Inside an actuator's 22 mm bore, this part joins the hollow rod to the plastic nut of a lead screw and carries the small parts that run with them. From its front face, the rod enters 7 mm, with a 15.17 mm pilot 2 mm long and then M15 x 1, and presses on the nut's barrel, 13.9 mm in diameter and 10 mm long, which must be held from behind while an 8 mm screw passes through. It also carries a ring magnet (21 x 17 x 3 mm) in front, a split wear band (19.4 mm inside, 2.8 mm wide), a rubber ring behind with a bore widening from 14.9 to 15.7 mm over 0.8 mm, and two opposite keys, 3 mm wide and 4.9 mm long, that reach from the nut to grooves in the bore; the thrust is 150 N, or 1.7 kN at either stop (in front through a second such ring, a bumper 20 mm across that the rod holds ahead of its pilot), the torque up to 2.1 N m, and 3,000 a year are made.

Everything that has to be coaxial is round, so the piston is turned from 6061-T6, bored and tapped in one chucking, and only the key slots are milled. The outside is 21.4 mm, 0.3 mm clear of the bore all round, because the band should touch and not the aluminium.

One 14 mm bore, 17 mm deep, serves as core for the M15 x 1 thread and as seat for the nut. Behind it a lip 1.8 mm thick, open to 9.5 mm, holds the nut, and the rod clamps it from the front. A 15.2 mm mouth centres the rod's pilot.

The key slots go right through the wall, 2.94 mm wide, so each key is a 0.06 mm press fit and carries torque straight from nut to groove. Around the nut, the band's groove leaves the smallest ring, 19.4 over 14 mm: 142 mm², or 12 MPa at 1.7 kN. The nose is thinner, 16.9 over 15.2 mm: 43 mm², or 40 MPa if it took the whole front stop without the magnet's help, still far below the alloy's yield of about 275 MPa. The magnet sits on a 16.9 mm nose, and a short cone at the back holds the rubber ring.

CAD program (CadQuery, mm):

```python
"""Piston."""

import cadquery as cq

LEAD_IN = 0.5  # chamfer of bores and thread starts
EDGE = 0.3  # chamfer of small bores, spigots and outer edges
SPIGOT_PLAY = 0.03  # taken off every spigot
FINE_PITCH = 1  # of the M15 thread, which takes retaining compound
TAP_LEAD = 1.5 * FINE_PITCH  # a tap goes so far past the thread that is screwed in
ROD_NOMINAL = 16
ROD_D = ROD_NOMINAL - 0.05
ROD_THREAD, ROD_NECK, ROD_PILOT, ROD_RUN_OUT = 15, 7, 2, 1  # a ring thread: its three full turns in the piston bear 18 kN
PISTON_D, PISTON_LENGTH = 21.4, 18
PISTON_HUB = 0.8  # a cone holds each bumper, on the piston's hub and ahead of the rod's pilot
PISTON_BORE, PISTON_PASSAGE, PISTON_MOUTH = ROD_THREAD - FINE_PITCH, 9.5, 15.2
MAGNET_BORE = 17
MAGNET_LENGTH = 3
NOSE_D, NOSE_LENGTH = MAGNET_BORE - 0.1, MAGNET_LENGTH + 0.1
BAND_SEAT = 19.4
BAND_WIDTH = 2.8
BAND_AT = 14.3
BAND_PLAY = 0.1
KEY_WIDTH = 3
KEY_LENGTH = 6.5  # over full round ends, which are cut flat and leave the key 4.9 long
KEY_AT = 10.4
KEY_PRESS, KEY_END_PLAY = 0.06, 0.1  # each key is pressed through the piston's wall, down to the floor of the nut's keyway
KEYWAY = KEY_WIDTH - KEY_PRESS
NUT_BARREL = 10
ROD_THREAD_AT = ROD_PILOT + LEAD_IN
MOUTH_DEPTH = ROD_THREAD_AT + ROD_RUN_OUT
BARB_ROOT = PISTON_MOUTH - SPIGOT_PLAY  # and the rod's pilot
PISTON_THREAD_DEPTH = ROD_NECK + TAP_LEAD


def cylinder(d, z0, z1):
    """A round feature from z0 to z1, on the axis."""
    return cq.Workplane("XY", origin=(0, 0, z0)).circle(d / 2).extrude(z1 - z0)


length = PISTON_LENGTH + PISTON_HUB
nose = cylinder(NOSE_D, 0, NOSE_LENGTH).faces("<Z").edges().chamfer(EDGE)
body = cylinder(PISTON_D, NOSE_LENGTH, PISTON_LENGTH).edges("%CIRCLE").chamfer(EDGE)
barb = cq.Workplane(
    obj=cq.Solid.makeCone(BARB_ROOT / 2, ROD_D / 2, PISTON_HUB, pnt=cq.Vector(0, 0, PISTON_LENGTH))
)
band_groove = (
    cq.Workplane("XY", origin=(0, 0, BAND_AT - BAND_PLAY))
    .circle(PISTON_D)
    .circle(BAND_SEAT / 2)
    .extrude(BAND_WIDTH + 2 * BAND_PLAY)
)
keyways = (
    cq.Workplane("YZ")
    .center(0, KEY_AT)
    .slot2D(KEY_LENGTH + KEY_END_PLAY, KEYWAY, 90)
    .extrude(PISTON_D, both=True)
)

piston = (
    nose.union(body)
    .union(barb)
    .cut(band_groove)
    .cut(cylinder(PISTON_PASSAGE, 0, length))
    .cut(cylinder(PISTON_BORE, 0, ROD_NECK + NUT_BARREL))
    .cut(cylinder(ROD_THREAD, 0, PISTON_THREAD_DEPTH))
    .cut(cylinder(PISTON_MOUTH, 0, MOUTH_DEPTH))
    .faces("<Z")
    .edges(cq.selectors.RadiusNthSelector(0))
    .chamfer(EDGE / 2)
    .cut(keyways)
)

result = piston
```
